Background: a humanoid's pelvis has an upright back plate that carries the hips and a level deck that carries the trunk. This part ties the two together, once on each side.

Datum: the hip roll axis's height (z = 0) and the hip's middle plane (y = 0, rearward positive).
1. Deck: underside at z = 57, 8 mm thick; M4 screws from above at y = -34, 4 and 44, and a 4 × 16 mm locating pin at y = -15, flush with the deck's top.
2. Back plate: front face at y = 63.5; M4 screws at z = -36, 0 and 36.
3. Sensor plate: rear face at y = -44; M4 screws at z = -34 and -4.
4. Shells: M4 screws from below at y = -39 and 50.
5. The leg swings in beneath, reaching z = -52.3 at y = 0 and falling to -57 at y = ±21.
6. Reaching forward with a load puts 60 N m of pitching moment on the deck, shared by two walls.
7. It should be light. 100 a year.

This is a gusset with threads in all four edges. I mill it from 7075 plate, 8 mm thick, which leaves 2 mm beside each M4 thread.

The plate fills the corner: 107.5 mm deep and 114 mm high. Its share of the moment, 30 N m, pulls on back screws 72 mm apart with about 420 N, little for an M4.

The middle does no work, so a window of 71.5 × 78 mm with 16 mm corners lightens it. The frame left round it is 18 mm wide because each thread runs 12 mm deep from the edge.

The lower edge is notched 7 mm deep, up to z = -50. That clears the leg by about 2 mm at full inward swing and leaves 11 mm of frame above. A reamed hole in the top edge takes half the pin's length, so the wall goes back to the same place after service.

The part in CadQuery (millimetres):

```python
"""Pelvis wall."""

import math
import cadquery as cq

PITCH = {2: 0.4, 2.5: 0.45, 3: 0.5, 4: 0.7, 5: 0.8, 6: 1, 8: 1.25}
DRILL_POINT = 118
FRAME_PIN, FRAME_PIN_L = 4, 16  # grooved pins that locate the plates of pelvis, thigh and foot on each other
MODULE_D = 112  # outside diameter
MODULE_PLATE = 8  # thickness of the link that carries the module, at the pilot
MODULE_SEAT = 12.5  # from the output face to the face that it bears on
DECK_T = 8
ROLL_FACE = 59
BACK_R = MODULE_D / 2 + 1
BACK_Y = ROLL_FACE + MODULE_SEAT - MODULE_PLATE
WALL_X = (49, 57)
WALL_FRONT = -44
WALL_LOW = -BACK_R
DECK_TOP = BACK_R + DECK_T

THREAD = 4
TAP_DEPTH = math.ceil(2.2 * THREAD + 4 * PITCH[THREAD])

thickness = WALL_X[1] - WALL_X[0]
length, height = BACK_Y - WALL_FRONT, BACK_R - WALL_LOW
middle = (0, (WALL_FRONT + BACK_Y) / 2, (WALL_LOW + BACK_R) / 2)

window = (
    cq.Workplane("YZ", origin=middle)
    .rect(length - 2 * 18, height - 2 * 18)
    .extrude(thickness / 2, both=True)
    .edges("|X")
    .fillet(16)
)

# the leg swings in here
leg_room = (
    cq.Workplane("YZ")
    .polyline([(32, WALL_LOW - 1), (14, WALL_LOW + 7), (-14, WALL_LOW + 7), (-32, WALL_LOW - 1)])
    .close()
    .extrude(thickness / 2, both=True)
    .edges("|X and >Z")
    .fillet(20)
)

wall = (
    cq.Workplane("YZ", origin=middle)
    .rect(length, height)
    .extrude(thickness / 2, both=True)
    .cut(window)
    .cut(leg_room)
)

# From the deck, the back, the sensor plate and the two shells into the pelvis wall
wall = (
    wall.copyWorkplane(cq.Workplane("XY", origin=(0, 0, BACK_R)))
    .pushPoints([(0, y) for y in (-34, 4, 44)])
    .hole(THREAD, TAP_DEPTH)
    .copyWorkplane(cq.Workplane("ZX", origin=(0, BACK_Y, 0)))
    .pushPoints([(z, 0) for z in (-36, 0, 36)])
    .hole(THREAD, TAP_DEPTH)
    .copyWorkplane(cq.Workplane("XZ", origin=(0, WALL_FRONT, 0)))
    .pushPoints([(0, z) for z in (-34, -4)])
    .hole(THREAD, TAP_DEPTH)
    .copyWorkplane(cq.Workplane("YX", origin=(0, 0, WALL_LOW)))
    .pushPoints([(y, 0) for y in (-39, 50)])
    .hole(THREAD, TAP_DEPTH)
)

# Reamed hole for the frame pin, which ends in the drill's point
pin_depth = FRAME_PIN_L + 1.5
tip = pin_depth + FRAME_PIN / 2 / math.tan(math.radians(DRILL_POINT / 2))
pin_hole = (
    cq.Workplane("XZ", origin=(0, -15, DECK_TOP))
    .polyline([(0, 0), (FRAME_PIN / 2, 0), (FRAME_PIN / 2, -pin_depth), (0, -tip)])
    .close()
    .revolve(360, (0, 0, 0), (0, 1, 0))
)

result = wall.cut(pin_hole)
```
